Forks of a demolition machine are cut from plate too thin to hold a pivot pin by itself. An added part gives the pin its seat. The same part, on the outside of the tool mount, serves as a journal for the tool's hooks.

- Pin: 35 mm, straight to 18 mm from the outer end and tapered from there, locked by a tapered sleeve that enters 13 mm from the outer end and spreads against the bore.
- Forks: inner faces 55 mm and outer ends 75 mm from the pivot's middle; plates 6 to 13 mm thick, of weldable steel, with 60.4 mm holes.
- Tool mount: hooks 19 mm thick for 60 mm journals, which are welded on the outer faces of 19 mm plates, 75 mm from the middle, round 35 mm holes for a longer pin of the same kind.
- Radial load: 38 kN on each, with shocks.
- Opposite seats must be in line, and H8, in the finished fork.
- Yearly need: 2,700.

One ring can do both jobs if it is 60 mm outside and 20 mm long: it fills the fork from 55 to 75 mm, and it takes a 19 mm hook with 1 mm to spare.

The journal's weld needs room too. A 1 mm chamfer at its foot would take a flush seam with a throat of 1 mm, in which 38 kN makes 38,000 / (π × 59 × 1) = 205 MPa. That is already the steel's yield point in shear, 355 / √3, with nothing left for shocks, and a bigger fillet would hold the hook off. So the outside chamfer at the inner end is 5 mm. On the tool mount that end meets the plate, and its weld is dressed flush: 38,000 / (π × 55 × 5) = 44 MPa. In a fork it faces inward.

S355 tube suits, because it welds to the plates without preheating and turns quickly. The wall is 12.5 mm once the seat is bored, thick enough to stay round when the locking sleeve spreads inside it. The pin presses through the sleeve, which touches the bore over 11 of its 13 mm, since its own lead and the ring's chamfer take 1 mm each: 38,000 / (35 × 11) = 99 MPa, well under the steel's yield point of 355. On an 8 mm plate alone it would be 136, and the sleeve would have nowhere to sit.

The 35 mm bore is finished in the fork after welding, both sides in one pass, since weld heat moves the rings. A ring turned to 35 would leave that pass nothing to cut, so this one is turned with a bore of 32 mm, for 1.5 mm a side, and its mouths are chamfered out to 37. Chamfers of 1 mm, inside once the seat is bored and outside at the outer end, lead in pin and sleeve and take the sharp edge off the journal.

CAD program (CadQuery, mm):

```python
"""Short ring. z runs outward from its inner end, which lies 55 from the pivot's middle in a fork, and 75 on the tool mount."""

import cadquery as cq

PIN_BORE = 35
PIN_HALF = 75
RING_D = 60
FORK_HALF = 55
SEAT_STOCK = 1.5  # a side, for boring both seats in line after welding
WELD_CHAMFER = 5  # at the inner end, for the journal's flush weld


def sleeve(outside, bore, start, end, edge=0.5, mouth=0.5, foot=0.5):
    """A ring about Z, chamfered inside and outside; foot is the outside chamfer at its start."""
    outer, inner = outside / 2, bore / 2
    return (
        cq.Workplane("XZ")
        .polyline([
            (inner + mouth, start), (outer - foot, start), (outer, start + foot), (outer, end - edge),
            (outer - edge, end), (inner + mouth, end), (inner, end - mouth), (inner, start + mouth),
        ])
        .close()
        .revolve(360, (0, 0, 0), (0, 1, 0))
    )


bore = PIN_BORE - 2 * SEAT_STOCK  # as turned
length = PIN_HALF - FORK_HALF

result = sleeve(RING_D, bore, 0, length, 1, 1 + SEAT_STOCK, WELD_CHAMFER)  # boring leaves 1 of the mouths' chamfers
```
